Design the left landing leg of a 99 kg spraying drone as one piece. The datum is on the ground under the aircraft's middle: x left, y aft, z up, in mm. Its two ends enter sockets of 28.1 mm bore, 57 mm deep, with floors at (182, -275, 535) and (182, 290, 650). Going down, both sockets lean 11.5 degrees aft. A 5 mm bolt along x crosses each end 35 mm from the floor. Cross tubes clamp round a 28 mm leg at (207, -324, 237) and (210, 438, 343). There it leans 6 degrees outward going down, and 16 degrees forward at the front or 30 aft at the rear. It needs straight runs for two rubber feet, 38 mm long and 4 mm thick, at least 220 mm out, 200 mm ahead and 350 mm behind. Landings on rough ground put up to 725 N on a foot. 1,000 a year.

Sockets and clamps both want 28 mm round, so one bent tube can do the whole job, with no welds to crack. I use 6061 with a 2 mm wall, bent in the soft T4 temper and then aged to T6.

All bends have the same 62 mm radius, so one former serves them. The tube runs down from the front socket, through the clamp point, along the ground, up to about 130 mm, down again and back up to the rear socket. Only two short runs touch the ground, which suits stones and ruts.

Those runs are about 43 mm long, enough for the 38 mm feet. They lie about 246 and 261 mm out, 222 mm ahead and 399 mm behind. The rear foot stands 126 mm from its socket's mouth, seen from above. There 725 N gives 91 N m, and 91,000 / 992 = 92 MPa, well under the alloy's yield.

The part in CadQuery (millimetres):

```python
"""Left skid."""

import math
import cadquery as cq


def tan(degrees):
    return math.tan(math.radians(degrees))


FRAME_Z, FRAME_PITCH = 630, 11.5  # the frame's middle, and its slope down to the nose
BEAM_H = 70
DECK = BEAM_H / 2
CROSS_Y = 288
SKID_D = 28
SKID_WALL = 2
FOOT_T = 4
SKID_BEND = 62  # the tube tears at 48
SKID_Z = SKID_D / 2 + FOOT_T
LEG_X, LEG_KINK, LEG_SPLAY = 182, -112, 6  # in the frame's coordinates
LEG_SEAT = -DECK
LEG_FLOOR = 3
LEG_PIN_Z = -38
KNEES = [(-340, 182), (466, 293)]  # y and z
SKID_CORNERS = [(246, -290, SKID_Z), (247, -170, SKID_Z), (231, -80, 132), (240, 243, 128), (261, 352, SKID_Z), (262, 488, SKID_Z)]


def point(place, x=0, y=0, z=0):
    return cq.Vector((place * cq.Location((x, y, z))).toTuple()[0])


FRAME = cq.Location((0, 0, FRAME_Z), (1, 0, 0), FRAME_PITCH)
KINKS = [point(FRAME, LEG_X, end * CROSS_Y, LEG_KINK) for end in (-1, 1)]
KNEE_POINTS = [cq.Vector(LEG_X + math.hypot(y - kink.y, z - kink.z) * tan(LEG_SPLAY), y, z) for kink, (y, z) in zip(KINKS, KNEES)]
LEG_TOPS = [point(FRAME, LEG_X, end * CROSS_Y, LEG_SEAT - LEG_FLOOR) for end in (-1, 1)]
SKID_PATH = [LEG_TOPS[0], KINKS[0], KNEE_POINTS[0], *(cq.Vector(p) for p in SKID_CORNERS), KNEE_POINTS[1], KINKS[1], LEG_TOPS[1]]

path = cq.Wire.makePolygon(SKID_PATH).fillet(SKID_BEND)
skid = (
    cq.Workplane(cq.Plane(origin=SKID_PATH[0], normal=SKID_PATH[1] - SKID_PATH[0]))
    .circle(SKID_D / 2)
    .circle(SKID_D / 2 - SKID_WALL)
    .sweep(path)
)
for end in (-1, 1):
    pin = point(FRAME, LEG_X, end * CROSS_Y, LEG_SEAT + LEG_PIN_Z)
    skid = skid.cut(cq.Workplane("YZ", origin=pin).circle(2.75).extrude(SKID_D / 2 + 1, both=True))

result = skid
```
